- Job: the outer shell of an artificial upper arm. It carries the elbow below and takes its load from an inner socket on the limb.
- Datum: the elbow axis. x points to the body, y back, z up.
- Collar at the foot: 50 mm across up to z = 54, then a 55 mm flange to z = 56 with a flat at x = -25. It must not turn or drop. The elbow's cover ends at z = 43.
- Inner socket: bears through rings at z = 99 to 101 and 198 to 202. It has four M3 threads at x = 5 and 20, z = 180, in faces at y = ±44.2.
- Air valve: M10 thread, head 17 mm across and 8 mm high, at z = 71, 25 degrees forward of the outer side. The bent forearm passes 41 mm from the centre (x = 2).
- Room inside a cuff: 89.5 x 90 mm at z = 121. The armpit starts at z = 225 beyond x = 54. Hook and loop tape holds the cuff on the socket, front and back at x = 10, z = 152: 20 x 36 mm, 2 mm thick with both halves closed.
- Friction screw: sits inside the collar and sets how stiffly the elbow turns under the socket. Its key comes in from the outer side at y = 16.7, z = 49, through a 3.5 mm hole in the collar.
- Electrode lead: loops out and back through a rubber grommet (8 mm hole, 1.5 mm panel) at z = 65, 22 degrees forward of the inner side. Its plug, 3.9 mm across, lies along x inside the back wall at y = 31.5, z = 74, and must clip in.
- Load: 50 N m of bending.
- 60 a year, each for another limb, given as a scan.

Each socket is a one-off, so I print it in PA12 from the wearer's scan; no mould would be used twice. The wall is 2 mm. Just above the collar the shell's mean radius is about 31 mm, so 50 N m gives 50,000 / (π x 31² x 2) = 8 MPa before the holes, well under what the nylon bears.

At the foot I thicken the wall inward to a 50.2 mm bore with a ledge at z = 54. The collar's flange hangs on that ledge, glue fills the 0.1 mm gap, and a printed key against the flat stops it turning.

The valve would foul the forearm if it stood on the outside. I sink it in a 17.6 mm well whose floor is 32 mm from the centre, so its head ends at 40. The four screw heads are countersunk below the surface, clear of the cuff. The brim is cut to 214 mm at the armpit and rises to 270 mm on the outer side.

CAD program (FreeCAD, mm):

```python
"""Outer socket."""

import FreeCAD as App
import Part
from FreeCAD import Vector
import math


def circle_of(radius, count, start=0):
    angles = [math.radians(start + 360 * k / count) for k in range(count)]
    return [(radius * math.cos(a), radius * math.sin(a)) for a in angles]


X, Y, Z = Vector(1, 0, 0), Vector(0, 1, 0), Vector(0, 0, 1)
ALONG_X = App.Rotation(Y, Z, X, "ZXY")  # lays a piece's z along the elbow axis
PRINT_PLAY = 0.2
RUN = 0.04
CLEAR = {2: 2.4, 2.5: 2.9, 3: 3.4, 4: 4.5}
SUNK_HEAD = 2.24  # ISO 10642, in thread diameters
CUFF_HEM = 121
CUFF_TAPE = (20, 36)
CUFF_TAPES = [App.Placement(Vector(10, side * 44.2, 152), App.Rotation(X, -side * 93.3)) for side in (-1, 1)]  # z out of the socket
SOCKET_WALL, SOCKET_FOOT = 2, 43.5
SOCKET_ROWS = [(SOCKET_FOOT, -28.7, 28.7, -28.7, 28.7, 2), (52, -30.5, 31.5, -30.5, 30.5, 2), (62, -33, 35.5, -33.5, 33.5, 2), (73, -35, 39.5, -37, 37, 2), (92, -37, 45, -41, 41, 2.05),
               (CUFF_HEM, -38.2, 50.7, -44.8, 44.8, 2.1), (160, -34.3, 54.3, -46.8, 46.8, 2.1), (210, -32.3, 59.8, -50.8, 50.8, 2.1), (250, -31.5, 68, -54, 54, 2.2), (276, -30, 80, -55, 55, 2.3)]
SOCKET_BRIM = [(90, 210), (54, 214), (36, 234), (22, 260), (0, 270), (-50, 270)]  # trim line under the cuff, x and z
LINER_SCREWS = [(x, 180) for x in (5, 20)]  # x and z, front and back
LINER_SCREW_HEAD, LINER_PAD = 46.9, 44.2
VALVE = App.Placement(Vector(2, 0, 71), App.Rotation(Z, 205) * App.Rotation(Y, 90))  # z out of the socket
VALVE_D = 17
VALVE_THREAD = 10
VALVE_SEAT = 32
VALVE_WELL = VALVE_D + 0.6  # sinks the valve clear of the fully bent forearm
GROMMET = App.Placement(Vector(1, 0, 65), App.Rotation(Z, -22) * App.Rotation(Y, 90)) * App.Placement(Vector(0, 0, 32.5), App.Rotation())
GROMMET_HOLE = 8
GROMMET_PANEL = 1.5
LEAD_PLUG_AT, LEAD_PLUG_D, LEAD_PLUG = App.Placement(Vector(0, 31.5, 74), ALONG_X), 3.9, 9  # parts the socket's lead from the arm's
PLUG_CLIP_WIDTH, PLUG_CLIP_MOUTH = 6.2, 3.2
COLLAR_D = 50
COLLAR_TOP = 56
COLLAR_LEDGE = 54
COLLAR_FLAT = -25
CLAMP_SCREW = (16.7, 49)  # y and z
FAR = 500


def placed(shape, place):
    return shape.transformed(place.toMatrix())


def slab(x=(-FAR, FAR), y=(-FAR, FAR), z=(-FAR, FAR)):
    """A block between the given limits."""
    return Part.makeBox(x[1] - x[0], y[1] - y[0], z[1] - z[0], Vector(x[0], y[0], z[0]))


def rod(d, start, end):
    way = Vector(*end) - Vector(*start)
    return Part.makeCylinder(d / 2, way.Length, Vector(*start), way)


def half_section(profile):
    """The face to revolve about Z, from corners (diameter, z) or (diameter, z, chamfer)."""
    corners, points = [Vector(p[0] / 2, 0, p[1]) for p in profile], []
    for k, (p, corner) in enumerate(zip(profile, corners)):
        beside = (corners[k - 1], corners[(k + 1) % len(corners)])
        points += [corner + (other - corner).normalize() * p[2] for other in beside] if len(p) > 2 else [corner]
    return Part.Face(Part.makePolygon(points + [points[0]]))


def sunk(d, depth, above=1):
    """The hole of a countersunk screw whose head lies on z = 0."""
    head, hole = SUNK_HEAD * d, CLEAR[d]
    profile = half_section([(0, above), (head, above), (head, 0), (hole, (hole - head) / 2), (hole, -depth), (0, -depth)])
    return profile.revolve(Vector(0, 0, 0), Z, 360)


def oval(z, x0, x1, y0, y1, fullness):
    reach = lambda c, s: (abs(c) ** fullness + abs(s) ** fullness) ** (-1 / fullness)
    return [Vector((x0 + x1 + (x1 - x0) * reach(c, s) * c) / 2, (y0 + y1 + (y1 - y0) * reach(c, s) * s) / 2, z) for c, s in circle_of(1, 24, -97.5)]


def even(rows, count):
    """Rows at even steps, on curves that pass through the given ones without overshoot."""
    steps = [math.hypot(b[0] - a[0], max(abs(v - u) for u, v in zip(a[1:5], b[1:5]))) for a, b in zip(rows, rows[1:])]
    rates = [[(v - u) / h for u, v in zip(a, b)] for a, b, h in zip(rows, rows[1:], steps)]
    slopes = [rates[0], *([2 * p * q / (p + q) if p * q > 0 else 0 for p, q in zip(a, b)] for a, b in zip(rates, rates[1:])), rates[-1]]
    out = []
    for i in range(count):
        s, k = i * sum(steps) / (count - 1), 0
        while k < len(steps) - 1 and s > steps[k]:
            s, k = s - steps[k], k + 1
        t, h = s / steps[k], steps[k]
        out.append([(1 + 2 * t) * (1 - t) ** 2 * a + t * (1 - t) ** 2 * h * p + t * t * (3 - 2 * t) * b + t * t * (t - 1) * h * q for a, b, p, q in zip(rows[k], rows[k + 1], slopes[k], slopes[k + 1])])
    return out


def closed_spline(points):
    curve = Part.BSplineCurve()
    curve.interpolate(Points=points, PeriodicFlag=True, Parameters=[float(k) for k in range(len(points) + 1)])
    return Part.Wire([curve.toShape()])


def body(rows, count, wall=0):
    """A smooth solid along Z through the rows, or the room inside its wall, which runs past the ends."""
    rings = [oval(*row) for row in even(rows, count)]
    if wall:
        normal = lambda i, j: (rings[i][(j + 1) % 24] - rings[i][j - 1]).cross(rings[min(i + 1, count - 1)][j] - rings[max(i - 1, 0)][j]).normalize()
        room = [[p - normal(i, j) * wall for j, p in enumerate(ring)] for i, ring in enumerate(rings)]
        for i, way in ((0, -1), (-1, 1)):
            z = rings[i][0].z + way * wall / 2
            room[i] = [Vector(p.x, p.y, z) for p in room[i]]
        rings = room
    return Part.makeLoft([closed_spline(ring) for ring in rings], True, False, False, 8)


def trim_line(points, beyond):
    """All that lies beyond a smooth line (x, z), right through along Y; beyond closes the outline."""
    line, rest = [Vector(x, -FAR, z) for x, z in points], [Vector(x, -FAR, z) for x, z in beyond]
    curve = Part.BSplineCurve()
    curve.interpolate(line)
    rim = [curve.toShape(), *(Part.LineSegment(a, b).toShape() for a, b in zip([line[-1], *rest], [*rest, line[0]]))]
    return Part.Face(Part.Wire(rim)).extrude(Vector(0, 2 * FAR, 0))


def socket_body(wall=0):
    return body(SOCKET_ROWS, 26, wall)


LINER_SCREW_PLACES = [App.Placement(Vector(x, side * LINER_SCREW_HEAD, z), App.Rotation(Z, Vector(0, side, 0))) for x, z in LINER_SCREWS for side in (-1, 1)]
LINER_GRIP = LINER_SCREW_HEAD - LINER_PAD


def brim():
    return trim_line(SOCKET_BRIM, [(SOCKET_BRIM[-1][0], FAR), (120, FAR), (120, SOCKET_BRIM[0][1])])


socket = socket_body().cut(socket_body(SOCKET_WALL)).cut(brim())
ledge = half_section([(COLLAR_D + PRINT_PLAY, SOCKET_FOOT, 0.5), (55.5, SOCKET_FOOT), (60, COLLAR_LEDGE), (COLLAR_D + PRINT_PLAY, COLLAR_LEDGE)])
socket = socket.fuse(ledge.revolve(Vector(0, 0, 0), Z, 360)).removeSplitter()

fittings = [slab(x=(-FAR, COLLAR_FLAT - PRINT_PLAY / 2), z=(COLLAR_LEDGE - 1, COLLAR_TOP)),  # keys the collar
            placed(slab((-1.4, 10), (-PLUG_CLIP_WIDTH / 2, PLUG_CLIP_WIDTH / 2), (-LEAD_PLUG / 2, LEAD_PLUG / 2)), LEAD_PLUG_AT),
            placed(rod(VALVE_WELL + 2 * SOCKET_WALL, (0, 0, VALVE_SEAT - SOCKET_WALL), (0, 0, 60)), VALVE),
            *(placed(slab(*((-size / 2 - 2, size / 2 + 2) for size in CUFF_TAPE), (-1.6, 4)), place) for place in CUFF_TAPES)]
within = socket_body(SOCKET_WALL / 2)
socket = socket.fuse([fitting.common(within) for fitting in fittings]).removeSplitter()

socket = socket.cut(placed(rod(LEAD_PLUG_D + 2 * RUN, (0, 0, -LEAD_PLUG), (0, 0, LEAD_PLUG)), LEAD_PLUG_AT))
socket = socket.cut(placed(slab((-2.3, 2.3), (-PLUG_CLIP_MOUTH / 2, PLUG_CLIP_MOUTH / 2), (-LEAD_PLUG, LEAD_PLUG)), LEAD_PLUG_AT))

tape = slab(*((-(size + 1) / 2, (size + 1) / 2) for size in CUFF_TAPE), (0, 5))
socket = socket.cut([placed(tape, place) for place in CUFF_TAPES])

socket = socket.cut(rod(3.5, (0, *CLAMP_SCREW), (-FAR, *CLAMP_SCREW)))  # for the friction screw's key

socket = socket.cut(placed(rod(VALVE_WELL, (0, 0, VALVE_SEAT), (0, 0, 60)), VALVE))
socket = socket.cut(placed(Part.makeCylinder(VALVE_THREAD / 2 + 0.3, 60), VALVE))

socket = socket.fuse(placed(Part.makeCylinder(7.5, GROMMET_PANEL), GROMMET)).removeSplitter()
for hole in (rod(12, (0, 0, -4), (0, 0, 0)), rod(12, (0, 0, GROMMET_PANEL), (0, 0, 9)), rod(GROMMET_HOLE, (0, 0, -1), (0, 0, 3))):
    socket = socket.cut(placed(hole, GROMMET))

socket = socket.fuse([placed(rod(11, (0, 0, -LINER_GRIP), (0, 0, 0)), place) for place in LINER_SCREW_PLACES]).removeSplitter()
socket = socket.cut([placed(sunk(3, 4, 4), place) for place in LINER_SCREW_PLACES])

result = socket.removeSplitter()
Part.show(result)
```
